An electronics pod, 150 across, stands upright in the rain and needs its top closed. The top also carries an emergency stop button, which people will hit with the flat of the hand.

Take the pod's axis and its upper rim as datum.
- Rim: 150 outside, 139 inside. An O-ring lies in it at 140 to 144 across and stands 0.5 proud.
- Six M4 screws go down to threads 43 below the rim, on a 128 circle, the first at 30°. They clamp the whole pod top, so water must not follow them in.
- Button: 22 mm type, hole 22.3, with an anti-turn lug in a keyway 3.2 wide and 24.1 over hole and keyway. Its label covers 76.

Sealing: IP54. Quantity: 80 a year.

The lid is a disc of 5052 sheet, 150 across to match the rim. Its flat underside presses the rim's O-ring, so it needs no groove of its own.

The screws are the weak point. They stand on 128, inside that O-ring, so each hole would lead rain straight into the pod. I give every screw its own small O-ring under the head, and that sets the thickness. The countersink takes 2.3 mm, a 5.6 mm seat for the ring goes on down to 3.4 mm, and 0.6 mm is left as its floor. That makes 4 mm.

The laser cuts outline, button hole and keyway. The keyway keeps the button from turning when it is twisted free. The screw holes are drilled in a jig, and countersinks and ring seats are cut on the mill.

The model, in CadQuery:

```python
"""Pod lid."""

import cadquery as cq

CLEARANCE = {3: 3.4, 4: 4.5, 5: 5.5, 6: 6.6, 8: 9, 10: 11, 12: 13.5}

POD_D = 150
LID_T = 4
TIE_SCREWS = dict(radius=128 / 2, startAngle=30, angle=360, count=6)
TIE_SEAL_D = 5.6
TIE_SEAL_DEPTH = 3.4
BUTTON_HOLE = 22.3
KEYWAY_W = 3.2
KEYWAY_SPAN = 24.1


def control_hole(part):
    """Keeps a 22 mm control from turning in its hole."""
    return (
        part.faces(">Z").workplane(origin=(0, 0, LID_T))
        .hole(BUTTON_HOLE)
        .faces(">Z").workplane(origin=(0, 0, LID_T))
        .rect(KEYWAY_W, KEYWAY_SPAN - BUTTON_HOLE / 2, centered=(True, False))
        .cutThruAll()
    )


def make_pod_lid():
    part = control_hole(cq.Workplane("XY").circle(POD_D / 2).extrude(LID_T))
    return (
        part.faces(">Z").workplane(origin=(0, 0, LID_T))
        .polarArray(**TIE_SCREWS)
        .cskHole(CLEARANCE[4], 2.24 * 4 + 0.1, 90)
        .faces(">Z").workplane(origin=(0, 0, LID_T))
        .polarArray(**TIE_SCREWS)
        .hole(TIE_SEAL_D, TIE_SEAL_DEPTH)
    )


result = make_pod_lid()
```
